Between a servo motor's stator housing and its rear bearing housing, both 70 mm square and 24.7 apart, a body section has to carry a 4.5 N m holding brake and keep its dust off the winding, 5,000 times a year. Its front enters a Ø64 bore 5.8 deep, round the winding's Ø58 resin, which ends 0.8 short of the joint face; its rear takes a Ø63.94 spigot 5.5 long, both joints are sealed by 61 x 1.5 O-rings, and four M4 tie screws pass through on Ø84 at 45°. Measured from the front joint face, with angles anticlockwise as seen from the rear, the brake's back sits at 2: it is Ø48 and 17 long, with a Ø23.96 pilot 2 long and three M3 threads on Ø41 at 30°, 150° and 270°, while its lead post at 270° reaches radius 28.4, and two lead tubes come through from the winding at 330° and 225°, with resin feet between radii 17.5 and 28.6 that are 14.6 and 8.7 wide.

A wall across the front does both jobs: it carries the brake and screens the winding from it. With that wall, two shaped windows and hollow corners, the piece suits die casting in A380. Only the spigot, the joint faces, the rear recess and the brake's seat are turned.

The wall is 2.5 thick under the brake, with a Ø24 bore for the pilot. Three countersunk holes are cast in from the winding's side, so the screw heads lie flush. At 4.5 N m each screw sees 4500 / 20.5 / 3 = 73 N. The windows are about 0.3 larger all round than the resin feet, which nearly fill them. Dust has one more way forward, which this wall can't close: the ring 1 mm wide between the brake's Ø21 bore and its Ø19 hub. It leads to the rotor, and there only the resin covers the winding.

The spigot has 0.06 play, and its groove lets the bore squeeze the 1.5 cord to 1.15. Behind the wall the cavity is about Ø62, clear of the post and the tubes. The corners are cored from the rear to a 3.5 floor, which keeps the metal thin round the tie screws. Draft is 0.5° outside and 1.5° inside.

The part in CadQuery (millimetres):

```python
"""Brake housing."""

import cadquery as cq
from math import cos, hypot, radians, sin, sqrt, tan

FRAME, CORNER_R, EDGE_BREAK = 70, 6, 0.3
BRAKE_HOUSING_L = 24.7
DRAFT, CORE_DRAFT = 0.5, 1.5  # the casting tapers outside and inside
STOCK, CAST_FILLET, LEAD_IN = 0.5, 1, 0.4  # machining stock, root radius and lead-in chamfer
SPIGOT_D = 64
SPIGOT_BORE = 59
SPIGOT_L, SPIGOT_PLAY, RECESS_DEPTH = 5.5, 0.06, 5.8
SEAL_GROOVE_W = 2
SEAL_GROOVE_DEPTH = 1.15
SEAL_LAND = 1.9
SEAL_LEAD_L, SEAL_LEAD_ANGLE = 1.8, 20  # ISO 3601-2 lead-in; its mouth is 0.6 larger than the fitted ring
M3_CLEAR, M4_CLEAR = 3.4, 4.5
TIE_PCD = 84
POCKET_WALL, POCKET_RING_D, POCKET_R, POCKET_FLOOR = 1.8, 67.5, 1.5, 3.5
PARTITION_END, BRAKE_SEAT_D = 2, 49  # the brake housing's front wall carries the brake and screens the winding from it
WINDOW_PLAY = 0.35
MOUND_FROM = 17.5
MOUND_TO = 28.6
MOUND_SIDE = 1.1
MOUND_R = 3
PHASE_LINK, SWITCH_LINK = (330, 3, 4.2), (225, 2, 2.5)  # angle, number of ways and their pitch
LINK_T = 4
BRAKE_PILOT_D = 24
BRAKE_SCREW_PCD = 41
BRAKE_SCREW_ANGLE = 30
SUNK_HEAD_D = 6.72


def polar(r, angle):
    return r * cos(radians(angle)), r * sin(radians(angle))


def circle_of(pcd, count, first=0):
    return [polar(pcd / 2, first + k * 360 / count) for k in range(count)]


def lean(depth, angle=CORE_DRAFT):
    return depth * tan(radians(angle))


SEAL_LEAD = lean(SEAL_LEAD_L, SEAL_LEAD_ANGLE)
TIE_SCREWS = circle_of(TIE_PCD, 4, 45)
BRAKE_SCREWS = circle_of(BRAKE_SCREW_PCD, 3, BRAKE_SCREW_ANGLE)


def turned(*corners):
    """A round piece from its half section (radius, z)."""
    return cq.Workplane("XZ").polyline(corners).close().revolve(360, (0, 0, 0), (0, 1, 0))


def spigot(d, root, way):
    """A spigot's outside, from its root over the O-ring groove to its chamfered tip."""
    r, floor, back = (d - SPIGOT_PLAY) / 2, d / 2 - SEAL_GROOVE_DEPTH, SEAL_LAND + SEAL_GROOVE_W
    steps = [(r, 0), (r, SEAL_LAND), (floor, SEAL_LAND), (floor, back), (r, back), (r, SPIGOT_L - LEAD_IN), (r - LEAD_IN, SPIGOT_L)]
    return [(radius, root + way * z) for radius, z in steps]


def recess(face, way):
    """The bore that takes a spigot, from the O-ring's lead-in to its floor."""
    r = SPIGOT_D / 2
    return [(r + SEAL_LEAD, face), (r, face + way * SEAL_LEAD_L), (r, face + way * RECESS_DEPTH)]


def rounded_rect(length, width, radius):
    return cq.Sketch().rect(length, width).vertices().fillet(radius)


def lead_window(link, start, end):
    """The opening for the resin round the foot of a lead guard, in its place."""
    angle, count, pitch = link
    outline = rounded_rect(
        MOUND_TO - MOUND_FROM + 2 * WINDOW_PLAY,
        (count - 1) * pitch + 2 * (MOUND_SIDE + WINDOW_PLAY) + LINK_T,
        MOUND_R + WINDOW_PLAY,
    )
    return (
        cq.Workplane("XY", origin=((MOUND_FROM + MOUND_TO) / 2, 0, start))
        .placeSketch(outline)
        .extrude(end - start, taper=CORE_DRAFT)
        .rotate((0, 0, 0), (0, 0, 1), angle)
    )


def pocket_outline(z, inset=0):
    """The outline of a corner pocket at height z, between the ring and the frame's wall."""
    side, ring = FRAME / 2 - POCKET_WALL - inset, POCKET_RING_D / 2 + inset
    corner = side - (CORNER_R - POCKET_WALL - inset)
    r = POCKET_R - inset
    # centre of the rounding between wall and ring, and where it meets the ring
    u = side - r
    v = sqrt((ring + r) ** 2 - u**2)
    k = ring / hypot(u, v)
    return (
        cq.Workplane("XY", origin=(0, 0, z))
        .moveTo(side, v)
        .lineTo(side, corner)
        .tangentArcPoint((corner, side), relative=False)
        .lineTo(v, side)
        .tangentArcPoint((k * v, k * u), relative=False)
        .tangentArcPoint((k * u, k * v), relative=False)
        .tangentArcPoint((side, v), relative=False)
        .close()
        .val()
    )


def corner_pocket(back):
    """The cored hollow between a round bore and a corner."""
    floor = pocket_outline(POCKET_FLOOR, lean(back - POCKET_FLOOR))
    pocket = cq.Solid.makeLoft([floor, pocket_outline(back)], True)
    return cq.Workplane(obj=pocket).faces("<Z").edges().fillet(0.6)


def cast_spigot(root, way, bore):
    """The ring from which a spigot is turned."""
    r, tip = SPIGOT_D / 2 + STOCK, root + way * (SPIGOT_L + STOCK)
    return turned((bore / 2, tip), (r, tip), (r + 0.1, root + way * STOCK), (bore / 2 - lean(SPIGOT_L), root + way * STOCK))


def sunk_hole():
    """The cast seat of a countersunk M3, from z = 0 upward."""
    mouth, r = SUNK_HEAD_D / 2, M3_CLEAR / 2
    return turned((0, 0), (mouth, 0), (r, mouth - r), (r + lean(4), mouth - r + 4), (0, mouth - r + 4))


def brake_housing_casting():
    front, back, r = -STOCK, BRAKE_HOUSING_L + STOCK, SPIGOT_D / 2 - STOCK
    pad, floor, bore, seat = PARTITION_END + STOCK, PARTITION_END - 0.2, BRAKE_PILOT_D / 2 - STOCK, BRAKE_SEAT_D / 2
    casting = (
        cq.Workplane("XY", origin=(0, 0, front))
        .placeSketch(rounded_rect(FRAME, FRAME, CORNER_R))
        .extrude(back - front, taper=DRAFT)
        .union(cast_spigot(0, -1, SPIGOT_BORE))
    )

    root = (r - lean(back - floor), floor)
    cavity = (
        cq.Sketch()
        .polygon([(0, front), (bore, front), (bore + lean(pad - front), pad), (seat, pad), (seat + pad - floor, floor),
                  root, (r, back), (0, back), (0, front)])
        .vertices(cq.selectors.NearestToPointSelector((*root, 0)))
        .fillet(CAST_FILLET)
    )
    casting = casting.cut(cq.Workplane("XZ").placeSketch(cavity).revolve(360, (0, 0, 0), (0, 1, 0)))

    pocket = corner_pocket(back)
    for angle in (0, 90, 180, 270):
        casting = casting.cut(pocket.rotate((0, 0, 0), (0, 0, 1), angle))

    tie_hole = cq.Workplane(obj=cq.Solid.makeCone(M4_CLEAR / 2, M4_CLEAR / 2 + lean(2 * POCKET_FLOOR), 2 * POCKET_FLOOR))
    for x, y in TIE_SCREWS:
        casting = casting.cut(tie_hole.translate((x, y, front)))
    for x, y in BRAKE_SCREWS:
        casting = casting.cut(sunk_hole().translate((x, y, front)))
    # The stator's two lead guards pass through the partition.
    for link in (PHASE_LINK, SWITCH_LINK):
        casting = casting.cut(lead_window(link, pad, front))
    return casting


BRAKE_SEAT = [(BRAKE_SEAT_D / 2 + 1, PARTITION_END), (BRAKE_PILOT_D / 2 + EDGE_BREAK, PARTITION_END),
              (BRAKE_PILOT_D / 2, PARTITION_END - EDGE_BREAK), (BRAKE_PILOT_D / 2, -2 * STOCK)]

result = (
    brake_housing_casting()
    .intersect(turned((0, -SPIGOT_L), *spigot(SPIGOT_D, 0, -1)[::-1], (FRAME, 0), (FRAME, BRAKE_HOUSING_L),
                      *recess(BRAKE_HOUSING_L, -1), (0, BRAKE_HOUSING_L - RECESS_DEPTH)))
    .cut(turned((0, PARTITION_END + 1), (BRAKE_SEAT[0][0], PARTITION_END + 1), *BRAKE_SEAT, (0, -2 * STOCK)))
)
```
